Design the renewable sealing cup of a vacuum gripper, 5,000 a year: it lifts 10 kg flat at -60 kPa with a safety factor of two, takes 140 N of shear at -90 kPa, keeps 0.7 mm steel sheet flat, and works at 5 to 70 °C with traces of oil, on a patch 90 mm across. Heights start where it first touches the work: it is pushed by hand onto a fitting with its underside at 8 mm, a 47 mm foot up to 9.8 mm, a 45.2 mm neck up to 13.8 mm and, inside, a 21.2 mm hook up to 9.8 mm under a 22.4 mm chamber ending at 13 mm, where the air leaves through a 15 mm opening. The fitting's annular pocket, 28 to 40 mm across, must share the vacuum, and a clamp ring closes round the cup with a 54.4 mm bore, a 50.8 mm bead at 10 mm and a ridge from 57 to 59.4 mm at 7.7 mm.

Lifting 10 kg twice over takes 196 N, or a 64.5 mm circle at 60 kPa. Part of the lip's contact band carries no vacuum, so I make the lip 76.9 mm. NBR of 50 Shore A stands the oil and still flattens.

The skirt thins toward its edge and gives way by 3 mm. Then the work rests on three rings of cleats, which keep sheet flat and carry shear; eight 2 mm channels let the air through.

A 55 mm rim overhangs inward to 45 mm, behind the foot. Its 5 mm head is squeezed to 4.6 mm between neck and ring, which seals it. The collar's 22 mm flange catches the hook, and its 15 mm bore matches the air opening. A 7 mm hole, 17.5 mm off the axis, brings vacuum to the pocket.

Compression moulding suits this shape: the rim stretches only 7% as it is stripped off the core.

The model, in CadQuery:

```python
"""Cup."""

import cadquery as cq

LIP_D = 76.9
LIP_EDGE = 0.4
CUP_H = 13
SHELF_D, SHELF_Z = 60, 8  # top of the skirt, and floor of the recess
RIM_D, RIM_OPENING = 55, 45
OVERHANG_Z = 10  # underside of the rim's overhang and of the collar's flange
GROOVE_D = 48  # leaves a 3.5 mm wall, which keeps the rim upright as the fitting goes in
COLLAR_D, COLLAR_NECK, COLLAR_BORE = 22, 20, 15
VENT_D, VENT_R, VENT_ANGLE = 7, 17.5, 45  # lets the vacuum in above the floor
CUP_ROUND = 0.5
STROKE = 3  # the work comes to rest on the cleats
CEILING_D, CEILING_Z = 56, 4.5  # underside of the floor
CLEAT_RADII, CLEAT_W = (11, 17.5, 24), 4
CHANNELS, CHANNEL_W = 8, 2  # radial air ways between the cleats


lip, rim, shelf = LIP_D / 2, RIM_D / 2, SHELF_D / 2

# Skirt, floor, rim and collar
outline = [
    (COLLAR_BORE / 2, CEILING_Z), (CEILING_D / 2, CEILING_Z), (lip - LIP_EDGE, 0), (lip, LIP_EDGE),
    (shelf, SHELF_Z), (rim, SHELF_Z), (rim, CUP_H), (RIM_OPENING / 2, CUP_H), (RIM_OPENING / 2, OVERHANG_Z),
    (GROOVE_D / 2, OVERHANG_Z), (GROOVE_D / 2, SHELF_Z), (COLLAR_NECK / 2, SHELF_Z), (COLLAR_NECK / 2, OVERHANG_Z),
    (COLLAR_D / 2, OVERHANG_Z), (COLLAR_D / 2, CUP_H), (COLLAR_BORE / 2, CUP_H),
]
rounded = [
    (shelf, SHELF_Z), (rim, SHELF_Z), (rim, CUP_H), (CEILING_D / 2, CEILING_Z),
    (GROOVE_D / 2, OVERHANG_Z), (GROOVE_D / 2, SHELF_Z),
]
section = (
    cq.Sketch()
    .polygon(outline + outline[:1])
    .vertices()
    .filter(lambda v: any(abs(v.X - x) + abs(v.Y - y) < 1e-4 for x, y in rounded))
    .fillet(CUP_ROUND)
    .reset()
)
cup = cq.Workplane("XZ").placeSketch(section).revolve(360, (0, 0, 0), (0, 1, 0))

# Rings of cleats, parted by radial channels
cleats = cq.Sketch()
for r in reversed(CLEAT_RADII):
    cleats = cleats.circle(r + CLEAT_W / 2).circle(r - CLEAT_W / 2, mode="s")
cleats = (
    cleats.parray(lip / 2, VENT_ANGLE, 360, CHANNELS)
    .rect(lip, CHANNEL_W, mode="s")
    .reset()
    .vertices()
    .fillet(CUP_ROUND)
    .reset()
)
cup = cup.union(
    cq.Workplane("XY", origin=(0, 0, STROKE)).placeSketch(cleats).extrude(CEILING_Z - STROKE)
)

# Off-centre hole through the floor
vent = (
    cq.Workplane("XY", origin=(0, 0, STROKE))
    .transformed(rotate=(0, 0, VENT_ANGLE))
    .center(VENT_R, 0)
    .circle(VENT_D / 2)
    .extrude(SHELF_Z - STROKE)
)
result = cup.cut(vent)
```
